- Stops a cabinet door at 90°. One per door, three doors per machine, 600 a year.
- Datum: the shut door's hinged edge (along), outer face (in) and underside (up). The hinge axis is 7.5 along and 7.5 in.
- Frame end: a fixed journal 8 in diameter, 150 along and 37.7 in, with 5 between its collar of 14 and a washer of 12, the lower 2.5 up.
- Door end: a slot 7.3 wide in the door's lower edge, a sheet 1.52 thick, 11 in. With the door open, the runner must meet the slot's end with its centre 185.1 along.
- The front door's journal lies 13 deeper and its slot stops 13 earlier, so the reach is equal.
- Above: the frame, 15 up on two doors.
- Below: on the third door, the top of the next door, 2 down.
- Load: 50 N on the edge of an open door, 902 from the hinge. The stay's line passes 102 from the hinge, so it pulls with 440 N.

With the door open, the runner stands 139 along and 207.8 outward from the journal. √(139² + 207.8²) = 250, so that is the distance between the stay's two holes, and one length serves all three doors.

It is a flat bar with round ends, 16 wide, laser-cut from S235 plate and zinc-plated. The thickness of 4.76 leaves 0.24 of play on the journal, and the hole of 8.3 leaves 0.3, so the stay swings freely. But it also tilts: collar and washer hold it over only 7 + 6 = 13, so the far end can rise 0.24 × 256 / 13 = 4.7, and it sinks until it lies on the door's sheet.

The far hole is tapped M4 for a cap screw from below, 6 long, whose low head of 7 × 2.8 is the runner. Plate of 4.76 gives it nearly seven turns. With the stay level, the head crosses the 1 mm gap and the door's sheet, and stands 0.3 below. When the stay lies on the sheet, it stands 1.3 below. A plain head, 4 high, would stand 2.5 below there, but the third door has only 2.

The stay can't keep the head in the slot by itself. From the sheet, a rise of 2.8 lifts the head out, and the play allows 1.0 + 4.7 = 5.7, so the door could lose its stop. The doors' designer is therefore asked for a strip welded inside each door along the whole slot, its underside 9 up, reaching 15 in. With the stay on the sheet, the screw's tip is 1.5 + 6 = 7.5 up. It meets the strip after a rise of 9 − 7.5 = 1.5, so the head stays in the slot. The model below draws only the bar.

The pull is small for the bar: 440 N over (16 − 8.3) × 4.76 mm² is 12 MPa.

The model, in OpenSCAD:

```openscad
// Door stay. The origin is on the journal's axis, at the stay's underside, 2.5 above the door's; X runs to the runner.

$fn = 96;

STAY_L = 250;
STAY_W = 16;
STAY_T = 4.76;
STAY_JOURNAL = 8;
STAY_RUNNER = 4;  // its low head runs in the door's slot

eps = 0.01;

module slot(between, width) {
    hull()
        for (x = [0, between])
            translate([x, 0])
                circle(d = width);
}

module hole(x, d) {
    translate([x, 0, -eps])
        cylinder(d = d, h = STAY_T + 2 * eps);
}

difference() {
    linear_extrude(STAY_T)
        slot(STAY_L, STAY_W);
    hole(0, STAY_JOURNAL + 0.3);
    hole(STAY_L, STAY_RUNNER);
}
```
